This cross plate ties the two sides of a shuttle's end frame together and carries two guide plates for a lifting beam.

Datum: centreline x = 0; z from the running surface.

- Side plates: inner faces 191 mm apart, with a 0.5 mm shim on each. They have 6.6 mm holes at z = 45 and 62 and a 5 mm dowel hole at z = 77, all in one upright line.
- Guide plates: 10 thick, at x = ±37 to ±47, standing against the inner face, with a tab that reaches 10 mm across the wall between z = 76 and 84.
- An insulating block fits from below, up to z = 37. Its tongue is 53.4 wide and 9.7 high, and its M4 screws are at x = ±55.
- A cable duct rests on top at z = 84, with one M4 screw at x = 0.
- Each guide plate pushes 520 N lengthwise at z = 112, with the beam up. While the cams lift the beam and its load, 7.6 kN together, they lean on it by up to 21 degrees and push harder: 1500 N on each plate at z = 92, where the load comes on, and 1330 N at z = 98.

Make 600 a year.

The push acts above the wall's middle and twists it, most at z = 98: 1330 N x 37.5 mm = 50 N m toward each side. A plate 10 thick and 47 high sees about 37 MPa of shear from that. The push also bends it, at 1500 N to about 130 MPa in the 37 mm left above the block's tongue, so S355 has a reserve of 2.7 against yielding. The thickness is really set by the threads in its edges.

It is laser-cut, then both ends are milled to 190 mm, since a laser edge is no seat for a dowelled joint. Each end has two M6 threads 14 deep and one reamed dowel hole. The dowel fixes the height, and the screws clamp.

Two notches in the top, 10.2 wide and 8 deep, receive the guide plates' tabs and set their spacing before welding. An arch in the bottom edge, 54 wide and 10 high, keys the insulating block with 0.3 mm of play. M4 threads take the block's screws from below and the duct's from above. Four 3 mm holes go through the face.

The part in FreeCAD (millimetres):

```python
"""End wall. x is the brief's x, and y is its z, the height over the running surface. Here z runs through the thickness, from the inner face at 0 to the outer at 10."""

import FreeCAD as App
import Part
from FreeCAD import Vector

THREAD = {3: 0.5, 4: 0.7, 5: 0.8, 6: 1, 8: 1.25, 12: 1}  # pitch
CORE = {3: 2.5, 4: 3.3, 5: 4.2, 6: 5, 8: 6.8, 12: 11}
SHIM_T = 0.5  # nominal; each shim is picked from 0.1 to 1 to suit its gap
DOWEL_D = 5
DOWEL_L = 16
PRESS = 0.02
SIDE_X = 101
SIDE_T = 8
GUSSET_T = 5
WALL_DOWEL_Z = 77
GUSSET_FACE = SIDE_X - SHIM_T
GUSSET_X = GUSSET_FACE - GUSSET_T
WALL_X = GUSSET_X - SHIM_T
TAB_PLAY = 0.2
WALL_T = 10
WALL_Z = (37, 84)
WALL_SCREW_Z = (45, 62)
WALL_HOLES = (-45, -26, 26, 45)
WALL_HOLE_Z = 45
ARCH_W, ARCH_H, ARCH_R = 54, 10, 8
UPRIGHT_X = 37
UPRIGHT_T = 10
UPRIGHT_TAB = 8
EDGE_THREAD, FOOT_THREAD, DOWEL_DEPTH = 14, 9, DOWEL_L - SIDE_T + 1  # depths in plate edges
CARRIER_SCREW_X = 55


def facing(point, way):
    return App.Placement(Vector(*point), App.Rotation(Vector(0, 0, 1), Vector(*way)))


def drill(points, d):
    """Holes along z through the wall."""
    return [Part.makeCylinder(d / 2, WALL_T + 2, Vector(x, y, -1)) for x, y in points]


def blind_hole(d, depth, core, run_out):
    """A tapped or reamed hole down from z = 0, with the drilled run-out and point below it."""
    point = 0.3 * core
    bore = Part.makeCylinder(d / 2, depth, Vector(0, 0, -depth))
    drilled = Part.makeCylinder(core / 2, run_out, Vector(0, 0, -depth - run_out))
    tip = Part.makeCone(0, core / 2, point, Vector(0, 0, -depth - run_out - point))
    return bore.fuse([drilled, tip])


def tap_blind(places, d, depth):
    tool = blind_hole(d, depth, CORE[d], 3 * THREAD[d])
    return [tool.transformed(place.toMatrix()) for place in places]


def ream_blind(places):
    tool = blind_hole(DOWEL_D - PRESS, DOWEL_DEPTH, DOWEL_D - 0.2, 0.5)
    return [tool.transformed(place.toMatrix()) for place in places]


def arch():
    top = WALL_Z[0] + ARCH_H
    block = Part.makeBox(ARCH_W, ARCH_H, WALL_T, Vector(-ARCH_W / 2, WALL_Z[0], 0))
    corners = [e for e in block.Edges if e.BoundBox.ZLength > WALL_T / 2 and abs(e.CenterOfMass.y - top) < 0.01]
    return block.makeFillet(ARCH_R, corners)


def upright_slots():
    width = UPRIGHT_T + TAB_PLAY
    return [
        Part.makeBox(width, 2 * UPRIGHT_TAB, WALL_T, Vector(s * (UPRIGHT_X + UPRIGHT_T / 2) - width / 2, WALL_Z[1] - UPRIGHT_TAB, 0))
        for s in (-1, 1)
    ]


WALL_EDGE_TAPS, WALL_EDGE_REAMS = ([facing((s * WALL_X, z, WALL_T / 2), (s, 0, 0)) for s in (-1, 1) for z in heights] for heights in (WALL_SCREW_Z, [WALL_DOWEL_Z]))
WALL_FOOT_TAPS = [facing((s * CARRIER_SCREW_X, WALL_Z[0], WALL_T / 2), (0, -1, 0)) for s in (-1, 1)]
DUCT_TAP = facing((0, WALL_Z[1], WALL_T / 2), (0, 1, 0))  # in the top edge
WALL_SPARE_HOLES = [(x, WALL_HOLE_Z + 3 * (abs(x) < ARCH_W / 2 + 3)) for x in WALL_HOLES]

wall = Part.makeBox(2 * WALL_X, WALL_Z[1] - WALL_Z[0], WALL_T, Vector(-WALL_X, WALL_Z[0], 0))
wall = wall.cut([arch(), *upright_slots()])
wall = wall.cut(drill(WALL_SPARE_HOLES, 3))
wall = wall.cut(tap_blind(WALL_EDGE_TAPS, 6, EDGE_THREAD))
wall = wall.cut(tap_blind([*WALL_FOOT_TAPS, DUCT_TAP], 4, FOOT_THREAD))
wall = wall.cut(ream_blind(WALL_EDGE_REAMS))

result = wall
Part.show(result)
```
